- Pushes 0.8 mm solder wire towards a soldering tip and draws it back.
- Positions along the motor shaft are from the wire's plane.
- Shaft: Ø5.98 with a flat 0.5 mm deep. It comes out of a plate 10 mm behind the wire and ends 8 mm in front of it.
- Wire line: 9.6 mm from the shaft's axis.
- Pinch roller: a ball bearing, Ø16 × 5, its axis 18 mm from the shaft, pressed on with 26 N. It touches the feed roller when no wire is in.
- Thumb wheel: the pinch roller's axle. Its Ø20 head begins 11 mm in front of the wire's plane and reaches over the feed roller, so users unscrew it before they draw the feed roller off.
- Wire guides above and below begin 14 mm from the shaft's axis.
- Motor: 60 rpm, 0.3 N m. Wire speed at least 50 mm/s.
- Users change the roller from the front for other wire sizes.
- 150 a year, plus spares.

Soft solder must be gripped without being flattened. The rim therefore has a groove 0.8 mm wide and 0.7 mm deep. The wire lies in it, held at both sides, and stands 0.1 mm proud for the pinch roller to press on.

The rim is 20 mm in diameter, which just meets the pinch roller when the wire runs out. At 60 rpm the groove moves 2π × 9.3 = 58 mm a second. A 6 mm wide rim gives the 5 mm bearing full support.

Because hard steel rolls on the rim whenever it is empty, the roller is turned from 16MnCr5, case-hardened and ground, then blackened.

The wire runs 10 mm in front of the plate. A Ø14 neck fills most of that distance and supports the roller along the shaft. The hub with the M3 set screw is on the front side, where a user can reach it, and the screw bears on the shaft's flat.

The model, in FreeCAD:

```python
"""Feed roller. Its groove is 0.1 shallower than the wire; each size of wire has its own roller and guide tube."""

import FreeCAD as App
import Part
from FreeCAD import Vector

SOLDER_D = 0.8
FEED_ROLLER_D = 20


def revolved(points):
    """A half section of (radius, z) points revolved about z."""
    outline = [Vector(r, 0, z) for r, z in points]
    face = Part.Face(Part.makePolygon(outline + outline[:1]))
    return face.revolve(Vector(0, 0, 0), Vector(0, 0, 1), 360)


ROLLER_SET_SCREW = Vector(0, 0, 6)

r, groove = FEED_ROLLER_D / 2, SOLDER_D / 2
roller = revolved([(3, -9), (7, -9), (7, -3), (r, -3), (r, -groove), (r - 0.7, -groove), (r - 0.7, groove), (r, groove), (r, 3), (8.5, 3), (8.5, 9.5), (8, 10), (3, 10)])
roller = roller.cut(Part.makeCylinder(3 / 2, 9, ROLLER_SET_SCREW, Vector(1, 0, 0)))

result = roller
Part.show(result)
```
